When a servo motor's brake closes, springs press its friction disc against this plate, which must not turn.

- Friction disc behind the plate: lined face 46 outside and 30 inside, pressed on with 222 N. The plate takes 1.5 N m.
- Three M4 cap screws with 7 mm heads hold it from the front on 7 mm spacers. They lie 27.3 mm from the axis at 60, 180 and 300 degrees.
- A 4 mm tube for leads is bonded in at the same radius, at 240 degrees.
- A toothed hub, 25 mm over its tips, turns inside the plate.
- Room: 64 mm across and 3.6 mm along the axis, apart from the screw heads.
- The rear face wears the lining, so it must be flat and smooth.
- 20,000 a year.

A flat ring of S235 does the job. It is blanked from plate and ground flat on both faces; the rear one meets the lining and the spacers alike.

The outside is 62: the screw heads reach 30.8 from the axis and so stay just within the rim. The bore of 28 clears the hub by 1.5 mm and still backs the lining over its full width, which begins at 30.

At 2.8 thick the plate leaves 0.8 mm free in its axial room.

Four equal holes of 4.2 serve the three screws and the tube. They are drilled in a jig: only 1.6 mm of metal lies between hole and rim, less than the plate's thickness, and a punch would bulge it.

The screws' clamping on the spacers carries the torque. At 27.3 mm, 1.5 N m is 55 N in all.

The part in CadQuery (millimetres):

```python
"""Fixed plate."""

from math import cos, radians, sin
import cadquery as cq

BRAKE_CIRCLE = 54.6
BRAKE_SCREW_TURN = 60
LEAD_TURN = 240
FIXED_T, FIXED_D, FIXED_BORE = 2.8, 62, 28
SPACER_BORE = 4.2


def polar(radius, angle):
    return radius * cos(radians(angle)), radius * sin(radians(angle))


BRAKE_HOLES = [polar(BRAKE_CIRCLE / 2, BRAKE_SCREW_TURN + 120 * k) for k in range(3)]
LEAD_HOLE = polar(BRAKE_CIRCLE / 2, LEAD_TURN)

plate = (
    cq.Workplane("XY")
    .circle(FIXED_D / 2)
    .circle(FIXED_BORE / 2)
    .pushPoints([*BRAKE_HOLES, LEAD_HOLE])
    .circle(SPACER_BORE / 2)
    .extrude(FIXED_T)
)

result = plate
```
